The battery room of each hull on our survey boat is reached through an opening of 288 × 100 mm in a flat aluminium top, and it needs a lid.

Taking the opening's centre as datum:
- a cross beam's face stands 166 mm ahead;
- a charge socket's edge lies 185 mm aft;
- grab rails run along both sides, 68.8 mm from the centreline.

The seal is a 3 mm foam gasket that works at 2 mm. Rigid stop rings 7 mm across, one round each screw, set that height. The top takes blind M4 nuts wherever you want screws.

Waves wash over the lid and people lean on it. It is opened only for service, since charging is done from outside. Ten a year.

Rails and beam leave room for a flat lid with a modest border, and the stop rings set the squeeze, so the lid needs no formed edge. I laser it from 1.2 mm 5052 and leave it bare.

It measures 320 × 132 mm with 10 mm corners. That laps the opening by 16 mm all round, enough for foam and a 7 mm stop side by side. It leaves 2.8 mm to each rail and 6 mm to the beam.

Thin sheet lifts between its screws, so there are twelve: five along each side at 76.5 mm, and one in the middle of each end. They sit 7 mm from the edge in 4.5 mm holes. Each clamps onto its own stop, so tightening one hard doesn't crush the foam or dish the lid there.

The part in FreeCAD (millimetres):

```python
"""Main hatch."""

import FreeCAD as App
import Part
from FreeCAD import Vector

SKIN = 1.2
HATCH_WIDTH, HATCH_EDGE, HATCH_PITCH = 132, 7, 72
MAIN_HATCH_LENGTH = 320
CLEAR = {2.5: 2.9, 3: 3.4, 4: 4.5, 5: 5.5}


def block(length, width, z0, z1, corner):
    box = Part.makeBox(length, width, z1 - z0, Vector(-length / 2, -width / 2, z0))
    upright = [e for e in box.Edges if e.BoundBox.ZLength > (z1 - z0) / 2]
    return box.makeFillet(corner, upright)


def hatch_screws(length):
    x, y, count = length / 2 - HATCH_EDGE, HATCH_WIDTH / 2 - HATCH_EDGE, round(length / HATCH_PITCH)
    return [(-x + 2 * x * k / count, side * y) for k in range(count + 1) for side in (-1, 1)] + [(-x, 0), (x, 0)]


def hatch_plate(length, thick):
    plate = block(length, HATCH_WIDTH, 0, thick, corner=10)
    holes = [Part.makeCylinder(CLEAR[4] / 2, thick + 2, Vector(x, y, -1)) for x, y in hatch_screws(length)]
    return plate.cut(holes)


hatch = hatch_plate(MAIN_HATCH_LENGTH, SKIN)

result = hatch
Part.show(result)
```
